A pool robot's wheel motor has to stay dry 2.5 m down. Its lid, with the motor hanging from it, is designed already; you do the housing behind it. Depths count from the lid's face.

The motor is 37 mm across for the first 24 mm, then 34.5, and ends at 67.8. The lid is screwed on by four 2.9 mm screws at radius 28.5, at 45°, 135° and so on. An O-ring of 42 x 2 seals the joint. The 4 mm lead leaves at the back through an M8 gland, 12 off centre towards 180°; its nut is 11 across flats and 2.5 high.

The unit enters a 45.4 mm hole in the robot's side wall, whose face is at depth 8.5. It rests on two bosses at depth 3, radius 30, at 90° and 270°, with 3.5 mm screws through lid and housing. A jam puts 100 N on the pinion, 20 mm outside the joint. 60,000 a year, two per robot.

Pressure is mild: 25 kPa on the 37.6 mm bottom is 28 N. The joint matters more. The pinion's 100 N, 20 mm out, tips the unit with 2 N m, and the flange must stay flat under the seal. I take PP with 30% glass, which is stiff and doesn't swell in water.

The can is 72 deep inside with 3 mm walls. Its bore starts at 39 and tapers to 37.6, and the nut behind the motor still has 1.7 of room. The O-ring's groove is 2.6 wide and 1.55 deep, so the cord is squeezed by 22%. The mould parts at the flange, and no parting line crosses the groove.

Four ears with bosses take the lid's screws. The bosses end at depth 8, just short of the robot's wall. Two more ears lie between the lid and the wall's bosses, so the mounting screws clamp the joint as well.

The model, in CadQuery:

```python
"""Drive can."""

import math
import cadquery as cq

WALL = 3
DRAFT = 0.7
LEAST_DRAFT = 0.55
SMALL, LARGE = 2.9, 3.5  # thread-forming screws
PILOT = {SMALL: 2.3, LARGE: 2.8}
CLEAR = {SMALL: 3.3, LARGE: 3.9}
BOSS = {SMALL: 6.5, LARGE: 7.5}
LID = 3
GROOVE_W = 2.6
GROOVE_DEEP = 1.55
DRIVE_D = 37
DRIVE_DEEP = 72
DRIVE_MOUNT = 30
DRIVE_LEAD = 12
PUMP_D = 60
CASE_EARS, CAN_EAR_L = {DRIVE_D: 4, PUMP_D: 6}, 8
LEAD_D = 4
POWER_LEAD_D = 6
GLANDS = {LEAD_D: (8, 11, 11), POWER_LEAD_D: (10, 13, 13)}


def sin(angle):
    return math.sin(math.radians(angle))


def cos(angle):
    return math.cos(math.radians(angle))


def tan(angle):
    return math.tan(math.radians(angle))


def polar(radius, angle):
    return radius * cos(angle), radius * sin(angle)


def post(d, z0, z1, at=(0, 0), draft=DRAFT):
    """A drafted boss or bore: d across at z0, narrower toward z1."""
    height = abs(z1 - z0)
    toward = cq.Vector(0, 0, 1 if z1 > z0 else -1)
    return cq.Workplane(
        obj=cq.Solid.makeCone(d / 2, d / 2 - height * tan(draft), height, cq.Vector(*at, z0), toward)
    )


def case_sizes(motor_d):
    """The bore, the inner diameter of the O-ring's groove and the radius of the lid's screws."""
    return motor_d + 2, motor_d + 4.5, motor_d / 2 + 10


def case_screws(motor_d):
    """The radius and angle of each of the lid's screws."""
    count = CASE_EARS[motor_d]
    return [(case_sizes(motor_d)[2], 360 * (k + 0.5) / count) for k in range(count)]


def case_flange(motor_d, mounts):
    """The outline of lid and can at their joint; mounts: (radius, angle) of the ears that hold the unit."""
    rim = case_sizes(motor_d)[1] / 2 + GROOVE_W + 1.6
    half = (BOSS[LARGE] + 0.5) / 2
    root = math.sqrt(rim**2 - half**2)  # where an ear's sides meet the rim

    def on_ear(along, across, angle):
        return along * cos(angle) - across * sin(angle), along * sin(angle) + across * cos(angle)

    ears = sorted(case_screws(motor_d) + mounts, key=lambda ear: ear[1])
    following = [angle for _, angle in ears[1:]] + [ears[0][1] + 360]
    flange = cq.Workplane("XY").moveTo(*on_ear(root, -half, ears[0][1]))
    for (radius, angle), after in zip(ears, following):
        flange = (
            flange.lineTo(*on_ear(radius, -half, angle))
            .threePointArc(polar(radius + half, angle), on_ear(radius, half, angle))
            .lineTo(*on_ear(root, half, angle))
            .threePointArc(polar(rim, (angle + after) / 2), on_ear(root, -half, after))
        )
    return flange.close()


DRIVE_EARS = [(DRIVE_MOUNT, 90), (DRIVE_MOUNT, 270)]
motor_d = DRIVE_D
deep = DRIVE_DEEP
lead = DRIVE_LEAD
lead_d = LEAD_D
mounts = DRIVE_EARS

bore, ring, _ = case_sizes(motor_d)
flange = case_flange(motor_d, mounts)
screws = [polar(*at) for at in case_screws(motor_d)]

can = flange.extrude(LID, taper=1).mirror("XY")
can = can.union(post(bore + 2 * WALL, 0, -deep - WALL, draft=LEAST_DRAFT))
for at in screws:
    can = can.union(post(BOSS[SMALL], -LID, -CAN_EAR_L, at))
can = can.cut(cq.Workplane("XY").pushPoints(screws).circle(PILOT[SMALL] / 2).extrude(-CAN_EAR_L))
can = can.cut(post(bore, 0, -deep, draft=LEAST_DRAFT))
can = can.cut(cq.Workplane("XY").circle(ring / 2 + GROOVE_W).circle(ring / 2).extrude(-GROOVE_DEEP))
can = can.cut(
    cq.Workplane("XY", origin=(-lead, 0, -deep)).circle((GLANDS[lead_d][0] + 0.2) / 2).extrude(-WALL)
)
can = can.cut(
    cq.Workplane("XY").pushPoints([polar(*at) for at in mounts]).circle(CLEAR[LARGE] / 2).extrude(-LID)
)

result = can
```
